- Carries a clamp arm on its rod: it fills the 4 mm between the rod's shoulder and the arm's underside.
- Rod: a 17.4 mm tang with two flats 12.5 mm apart passes through. The shoulder is only the two slivers outside those flats, whose roots are R0.5.
- Arm: aluminium, 24 mm wide, with a groove 12.55 mm wide across its underside, in line with the flats.
- Clamping: a nut pulls with 16.7 kN; the arm adds a moment of up to 87 N m, tipping across the flats.
- It also carries a light spatter cup, whose 2 mm thick top has a 22.1 mm hole, chamfered 0.5 mm on its underside. The cup must stay 0.3 mm clear of the arm.
- At the lowest position it dips 1 mm into a fixed mouth of 26.5 mm diameter.
- 1,500 a year; chips and spatter nearby.

The shoulder offers about 15 mm² on each side. Half the nut's pull and the worst moment put some 14 kN on one of them: about 965 MPa. An aluminium arm cannot sit on that, so a hardened 42CrMo4 ring takes it and passes it on over a wider face.

The ring is turned, its opening milled, then hardened through and both faces ground, since they set how square the arm stands. Toward the arm it is 22 mm across, which brings the pressure below 300 MPa.

The opening follows the tang: 17.5 mm round, cut to 13.5 mm across the flats. That is 0.5 mm clear on each side, so along the flats the ring stays off the R0.5 roots. The opening's four R2 corners reach up to 0.28 mm in over the roots, which stand up to 0.09 mm above the shoulder there; with a sharp lower edge the ring would ride on them and not flat on the shoulder. So each corner has a 90° countersink from below, milled with the opening and 0.3 mm wide and deep after grinding, which leaves 0.21 mm over the highest point of the root there. The countersinks leave the ring 13.9 mm² of the shoulder on each side: 14.1 kN on that is about 1,015 MPa, which the hardened ring still takes. A chamfer right round the opening would leave only some 11 mm².

A flange of 25 mm, 1.7 mm thick, carries the cup. With the cup's 2 mm top on it, 0.3 mm remains under the arm, and no clamping load reaches the cup. The flange clears the fixed mouth by 0.75 mm all round.

The part in FreeCAD (millimetres):

```python
"""Arm seat."""

import FreeCAD as App
import Part
from FreeCAD import Vector

EDGE_R = 0.5  # at the foot of the step above the flange
BREAK = 0.3
FLATS_AF = 12.5
COVER_TOP_T = 2
COVER_CLEAR = 0.3
ARM_SEAT_H = 4
TANG_D = 17.4
FLAT_ROOT_R = 0.5
ARM_SEAT_D, ARM_SEAT_FLANGE_D = 22, 25
ARM_SEAT_FLANGE_H = ARM_SEAT_H - COVER_TOP_T - COVER_CLEAR
ARM_SEAT_BORE, ARM_SEAT_AF, ARM_SEAT_CORNER_R = TANG_D + 0.1, FLATS_AF + 2 * FLAT_ROOT_R, 2
ROOT_SINK = 0.3  # width and depth of the countersinks at the opening's corners, after grinding


def half_section(*corners):
    """The half section of a round piece, from (diameter, height) corners."""
    points = [Vector(d / 2, 0, z) for d, z in corners]
    return Part.Face(Part.makePolygon(points + points[:1]))


# Takes the nut's pull and the arm's moment from the rod's narrow shoulder to two wide pads of the arm
seat = half_section(
    (0, 0), (ARM_SEAT_FLANGE_D - 2 * BREAK, 0), (ARM_SEAT_FLANGE_D, BREAK), (ARM_SEAT_FLANGE_D, ARM_SEAT_FLANGE_H),
    (ARM_SEAT_D, ARM_SEAT_FLANGE_H), (ARM_SEAT_D, ARM_SEAT_H - BREAK), (ARM_SEAT_D - 2 * BREAK, ARM_SEAT_H), (0, ARM_SEAT_H),
).revolve(Vector(0, 0, 0), Vector(0, 0, 1), 360)
step = [e for e in seat.Edges if isinstance(e.Curve, Part.Circle) and abs(e.CenterOfMass.z - ARM_SEAT_FLANGE_H) < 0.01]
seat = seat.makeFillet(EDGE_R, [min(step, key=lambda e: e.Curve.Radius)])

# The bore's seam is turned to +y, where the flats cut it away
bore = Part.makeCylinder(ARM_SEAT_BORE / 2, ARM_SEAT_H).rotated(Vector(0, 0, 0), Vector(0, 0, 1), 90)
opening = bore.common(Part.makeBox(ARM_SEAT_D, ARM_SEAT_AF, ARM_SEAT_H, Vector(-ARM_SEAT_D / 2, -ARM_SEAT_AF / 2, 0)))
opening = opening.makeFillet(ARM_SEAT_CORNER_R, [e for e in opening.Edges if e.BoundBox.ZLength > ARM_SEAT_H / 2])
seat = seat.cut(opening)

# Countersinks from below, on the corners' centres, keep the ring off the roots of the rod's flats
corner_y = ARM_SEAT_AF / 2 - ARM_SEAT_CORNER_R
corner_x = ((ARM_SEAT_BORE / 2 - ARM_SEAT_CORNER_R) ** 2 - corner_y ** 2) ** 0.5
sink_r = ARM_SEAT_CORNER_R + ROOT_SINK
for x in (-corner_x, corner_x):
    for y in (-corner_y, corner_y):
        seat = seat.cut(Part.makeCone(sink_r, 0, sink_r, Vector(x, y, 0)))

result = seat.removeSplitter()
Part.show(result)
```
